The drying tool of a cleaning robot rocks by 2° each way about a 10 mm pin that lies level, fore and aft. A pair of these lugs stands on the tool's mounting plate and holds the pin's two ends, with a crossbar between them that measures 32 mm over its bushes, whose flanges are 1 mm thick. The bar's underside lies 2 mm above the plate when the tool is level. The pin's axis is 17 mm above the plate. Beside the front lug, fixed side plates leave 26.5 mm to each side of the axis. When the tool snags on the floor, the robot pulls along the pin with up to 960 N, which acts 96 mm below the axis; the front lug takes this thrust. Detergent water splashes the joint, and 120 lugs a year are required.

Most of the time the lug only holds a pin, but the snag sets its size, since the thrust pushes it over the weak way. I laser-cut it from 4 mm S235 and weld it upright on the plate, with 32.5 mm between the pair so that the bar turns with 0.5 mm of play.

The lug is 40 mm wide, but its rounded corners leave a foot of 36 mm on the plate. The thrust bends it with 960 × 17 / (36 × 4² / 6) = 170 MPa. The same pull tries to tip the tool, which lifts the front lug with 960 × 96 / 36.5 = 2.5 kN and adds 18 MPa. Together that is about 188 MPa, below the 235 MPa yield.

Between the lugs the weld has little room. The bar comes within 1 mm of the lug, and at full rock within 1.3 mm of the plate. A 3 mm fillet would stand 2 mm high there and jam it, so the inner fillet is TIG-welded with 2 mm legs and the outer one with 3 mm. The inner one still stands 1 mm high there, which leaves 0.3 mm at full rock, and powder on bar and fillet takes about half of that. Before coating, the bar is therefore rocked on its pin between the reamed lugs, and the fillet is filed down wherever a 0.2 mm feeler does not pass. In a snag the front lug pulls on its inner fillet with (960 × 17 + 2525 × 2) / 4 = 5.3 kN, or 5300 / (36 × 1.4) = 105 MPa, about half of what a fillet weld in S235 may carry.

At 20 mm to each side it stays 6.5 mm from the side plates. Above the pin it tapers and ends 14 mm up, with 9 mm over the hole. Both holes are reamed in line after welding, and plugged while the pair is powder coated.

The model, in build123d:

```python
"""Roll lug. About the roll pin; it stands on the carrier plate."""

from build123d import *

CUT = Mode.SUBTRACT
REAR = (0, 1, 0)


def flip(v, side):
    """The point or direction on the right (1) or left (-1) side."""
    return (side * v[0], *v[1:])


def holes(points, way, d, depth):
    """Holes that start at the points and run along way. A thread is plain, at its major diameter."""
    add([Solid.make_cylinder(d / 2, depth, Plane(p, z_dir=way)) for p in points], mode=CUT)


def outline(points, r=0):
    """A flat face through the points, with its corners rounded."""
    face = Face(Wire.make_polygon([Vector(*p) for p in points]))
    return face.fillet_2d(r, face.vertices()) if r else face


def both_sides(half):
    """An outline from its right half."""
    return half + [flip(p, -1) for p in reversed(half)]


SQUEEGEE_Z = 100
SQUEEGEE_T = 4
ROLL_BAR = (114, 30, 30)
ROLL_GAP = 2
MOUNT_T = 5
ROLL_Z = SQUEEGEE_Z + MOUNT_T + ROLL_GAP + ROLL_BAR[2] / 2

foot = SQUEEGEE_Z + MOUNT_T - ROLL_Z
with BuildPart() as lug:
    with BuildSketch(Plane.XZ):
        add(outline(both_sides([(20, foot), (20, 0), (10, 14)]), 2))
    extrude(amount=SQUEEGEE_T / 2, both=True)
    holes([(0, -SQUEEGEE_T / 2, 0)], REAR, 10, SQUEEGEE_T)  # H7

result = lug.part
```
